- What it is for: closing the service opening at the back of a robot's elbow, flush with the rounded housing.
- Datum: a crosswise line 3 mm above the elbow's joint axis.
- The housing's back is a barrel round that line: 64 mm radius at the middle, 108 mm wide at its core, with 12 mm edge radii and faces that are slightly crowned.
- The barrel is cut off flat, 51 mm behind the line. That flat is the seat.
- The opening in the seat is 62 mm wide and 48 mm high, and lies 7 mm to the right of centre.
- Two M3 threads in the seat, on the centre, 30 mm above and below the line.
- No load beyond a knock by hand. Indoors, IP40, painted surroundings.
- Needed each year: 1,500.

What is missing from the barrel is a shallow cap: 64 − 51 = 13 mm deep, 77 mm high and about 104 mm wide. It curves in two directions, so I cast it. Pressure die casting in A380 holds a 2.5 mm wall and the screw seats without milling.

The outside continues the barrel, and the rim ends on the flat seat, so there is no step to feel. The inside is hollow toward the seat and leaves the die straight back.

Two M3 × 8 button-head screws are enough for a part without load. Close to the rim the cap is only 5.5 mm deep at the screws. The heads therefore sit 2.5 mm above the seat, in notches that run out through the skin toward the top and bottom edges. Button heads, 1.65 mm high, stay under the skin there; cap heads, 3 mm high, would stand about 1.4 mm out of it at their outer edge. Solid bosses surround the holes; they begin 25.5 mm from the middle and so miss the opening's edge by 1.5 mm. White paint finishes it.

The part in FreeCAD (millimetres):

```python
"""Elbow cover. The origin lies in the seat, 51 mm straight behind the datum line; seen from behind, x points right, y up and z toward the viewer."""

import math
import FreeCAD as App
import Part
from FreeCAD import Vector

ELBOW_ROW = (-61, 67, 54, 12)
CROWN = 5  # degrees by which a flank has turned where its corner begins
COVER_WALL = 2.5
ELBOW_BACK = -51
COVER_HOLE, COVER_THREAD = 3.4, 5.5
SCREWS = [(0, 30, 90, 8), (0, -30, -90, 8)]


def skin(wall=0):
    """A half turn of the crowned section, a wall inside it."""
    low, high, half, r = ELBOW_ROW
    deep, half, r = (high - low) / 2 - wall, half - wall, r - wall
    a = math.radians(CROWN)
    p = math.tan(a / 2)
    cu = (deep - r - p * (half - r)) / (1 - p * p)
    cy = half - r - p * cu
    corner = [(cu + r * math.cos(t), cy + r * math.sin(t)) for t in (math.pi / 2 - a, math.pi / 4, a)]
    flank_r = corner[0][0] / math.sin(a)
    flank = (flank_r * math.sin(a / 2), half - flank_r * (1 - math.cos(a / 2)))
    side = [(0, half), flank, *corner]
    section = side + [(deep, 0)] + [(u, -y) for u, y in side[::-1]]
    points = [Vector(y, u, ELBOW_BACK) for u, y in section]
    edges = [Part.Arc(points[i], points[i + 1], points[i + 2]).toShape() for i in range(0, 10, 2)]
    edges.append(Part.LineSegment(points[-1], points[0]).toShape())
    return Part.Face(Part.Wire(edges)).revolve(Vector(0, 0, ELBOW_BACK), Vector(1, 0, 0), 180)


def oval(length, width, x, z):
    a, r = (length - width) / 2, width / 2
    return Part.Wire([
        Part.LineSegment(Vector(x - a, -r, z), Vector(x + a, -r, z)).toShape(),
        Part.Arc(Vector(x + a, -r, z), Vector(x + a + r, 0, z), Vector(x + a, r, z)).toShape(),
        Part.LineSegment(Vector(x + a, r, z), Vector(x - a, r, z)).toShape(),
        Part.Arc(Vector(x - a, r, z), Vector(x - a - r, 0, z), Vector(x - a, -r, z)).toShape(),
    ])


def flared(place, length, width, x, z0, z1, draft):
    """An oval drawn up from z0 to z1 on a place, widening by its draft."""
    by = (z1 - z0) * math.tan(math.radians(draft))
    wires = [oval(length, width, x, z0), oval(length + 2 * by, width + 2 * by, x, z1)]
    return Part.makeLoft(wires, True, True).transformed(place.toMatrix())


bosses, notches = [], []
for x, y, angle, length in SCREWS:
    place = App.Placement(Vector(x, y, 0), App.Rotation(Vector(0, 0, 1), angle))
    seat = length - COVER_THREAD
    bosses.append(flared(place, 30, 9, 10.5, -1, 45, 0.75))
    notches.append(flared(place, 30, 6.2, 11.9, seat, 48, 1))
    hole_r = COVER_HOLE / 2
    notches.append(Part.makeCone(hole_r, hole_r + (seat + 2) * math.tan(math.radians(0.6)), seat + 2, Vector(x, y, -1)))

zone = Part.makeBox(600, 600, 50, Vector(-300, -300, 0))
room = skin(COVER_WALL)
for boss in bosses:
    room = room.cut(boss)

shell = skin().common(zone).cut(room)
for notch in notches:
    shell = shell.cut(notch)

result = shell
Part.show(result)
```
